A small DC motor drives the wheels of a floor robot, and its first reduction is a worm stage of 28:1. Design the worm. Distances run along the motor's shaft from its front face.
- Motor: knurled shaft Ø2 mm, 9 mm long; a fixed boss round it stands 1.6 mm out.
- Mate: nylon wheel, 28 teeth, module 0.5, 20° pressure angle, outside Ø15, 3 mm wide. Its teeth lean 5.7°, right hand.
- The wheel's axis crosses 9 mm out, at right angles, 9.5 mm from the shaft's axis.
- 7,300 rpm in service, both directions; 3.2 mN m at the current limit; greased.
- It must stay on the shaft without a screw.
- 60,000 a year, at low cost.

28:1 on 28 teeth means a single start. The centre distance leaves 9.5 - 7 = 2.5 mm for the pitch radius, and a lead of 1.57 mm on 5 mm then gives the 5.7° of the wheel's teeth.

Acetal runs well against nylon, and moulding makes thread and bore in one shot. The mould parts through the axis, and a slide carries the pin for the bore.

The worm starts 2 mm out, 0.4 mm clear of the boss. The wheel's tips meet the thread over 3.7 mm either side of its axis, that is up to 12.7 mm out. Seven turns end at 13.0; six would end at 11.4 and lose part of the mesh.

The bore is 1.94 mm, a press fit on the knurl, and 7 mm deep, so it stops on the shaft's end. About 0.9 mm of wall remains under the thread.

The model, in build123d:

```python
"""Worm. One start, right hand, along z from 0, which is its end by the motor, 2 mm out from the motor's front face."""

import math
from build123d import *

LEAD_IN = 0.3
MODULE = 0.5
WORM_D = 5
WORM_TURNS = 7
WORM_START = 2
WORM_BACKLASH = 0.02
MOTOR_SHAFT = 2
MOTOR_SHAFT_L = 9
SUB = Mode.SUBTRACT


def tan(degrees):
    return math.tan(math.radians(degrees))


def polar(r, degrees):
    return r * math.cos(math.radians(degrees)), r * math.sin(math.radians(degrees))


def turned(*points):
    """A solid of revolution about z through points (r, z)."""
    return Solid.revolve(Face(Wire.make_polygon([(r, 0, z) for r, z in points])), 360, Axis.Z)


def bore(d, mouth, end, at=(0, 0), draft=0):
    """A hole with a lead-in at its mouth."""
    way = math.copysign(LEAD_IN, end - mouth)
    return turned((0, mouth), (d / 2 + LEAD_IN, mouth), (d / 2, mouth + way), (d / 2 - abs(end - mouth) * tan(draft), end), (0, end)).moved(Pos(*at))


lead, tip, root = math.pi * MODULE, WORM_D / 2 + MODULE, WORM_D / 2 - 1.25 * MODULE
crest, trough = ((lead / 2 - WORM_BACKLASH - 2 * (r - WORM_D / 2) * tan(20)) / lead * 180 for r in (tip, root))  # half angles of the thread in a cross section
flank = [(tip + (root - tip) * k / 6, crest + (trough - crest) * k / 6) for k in range(7)]
with BuildPart() as worm:
    with BuildSketch() as section:
        with BuildLine():
            ThreePointArc(polar(tip, -crest), (tip, 0), polar(tip, crest))
            Spline(*[polar(r, a) for r, a in flank])
            ThreePointArc(polar(root, trough), (-root, 0), polar(root, -trough))
            Spline(*[polar(r, -a) for r, a in flank])
        make_face()
    turn = Solid.extrude_linear_with_rotation(section.sketch.face(), (0, 0, 0), (0, 0, lead), 360)
    add([turn.moved(Pos(0, 0, k * lead)) for k in range(WORM_TURNS)])
    add(bore(MOTOR_SHAFT - 0.06, 0, MOTOR_SHAFT_L - WORM_START), mode=SUB)

result = worm.part
```
